Forklifts set pallets of up to 1,500 kg on the weighing deck of a filling machine, and this part is its top surface; the pallets are 1,200 mm square, stand up to 110 mm forward and 60 mm to the right of the deck's centre, and rest on nine blocks 145 mm long. Below it lie two beams 80 wide, 40 high and 1,300 long, centred 565 mm left and right, and between them five ribs of the same section at 295 mm pitch. The fixed frame lies 55 mm under the beams' upper faces and must never touch the deck, a column's foot begins 685 mm behind the centre, and the floor is hosed down; 40 a year.

The beams and ribs carry the load, so the plate only bridges the 215 mm gaps between ribs. One pallet block brings 15 kN / 9 = 1.7 kN. In the middle of a gap, with the edges held and only the block's own 145 mm of width working, 5 mm plate sees about 74 MPa.

I make it 1,350 mm square. That ends 10 mm short of the column's foot and leaves the pallet only 35 mm over the front edge at its farthest.

All four sides are folded down to a skirt 50 mm deep over all. It stiffens the edge against forks and covers the 40 mm beams from the hose, yet ends 10 mm above the fixed frame, so the scale stays free. The inside bend radius is 6.5 mm.

It is laser-cut and folded from 304 stainless, which stands the hosing where forks would scrape paint away.

The part in CadQuery (millimetres):

```python
"""Deck plate, drawn upside down: its top face lies on z = 0, centred on the origin, and its skirt points to +z."""

import math

import cadquery as cq

DECK = 1350
DECK_SKIRT = 50
DECK_T = 5
DECK_BEND = 6.5


def pan(w, t, r, height):
    """Square sheet w x w over all on z = 0, with a flange folded up on each side. Where two meet they are welded shut, and the bead isn't drawn"""
    reach = w / 2 - (r + t)
    ear = r - 0.2
    c = math.sqrt(0.5)
    bend = (
        cq.Workplane("XZ", origin=(reach, 0, r + t))
        .moveTo(0, -(r + t))
        .threePointArc(((r + t) * c, -(r + t) * c), (r + t, 0))
        .lineTo(r, 0)
        .threePointArc((r * c, -r * c), (0, -r))
        .close()
        .extrude(reach, both=True)
    )
    flange = cq.Workplane("XY", origin=(reach + r, 0, r + t)).box(
        t, 2 * (reach + ear), height - r - t, centered=(False, True, False)
    )
    side = bend.union(flange)

    sheet = cq.Workplane("XY").box(2 * reach, 2 * reach, t, centered=(True, True, False))
    for k in range(4):
        sheet = sheet.union(side.rotate((0, 0, 0), (0, 0, 1), 90 * k))
    return sheet


result = pan(DECK, DECK_T, DECK_BEND, DECK_SKIRT)
```
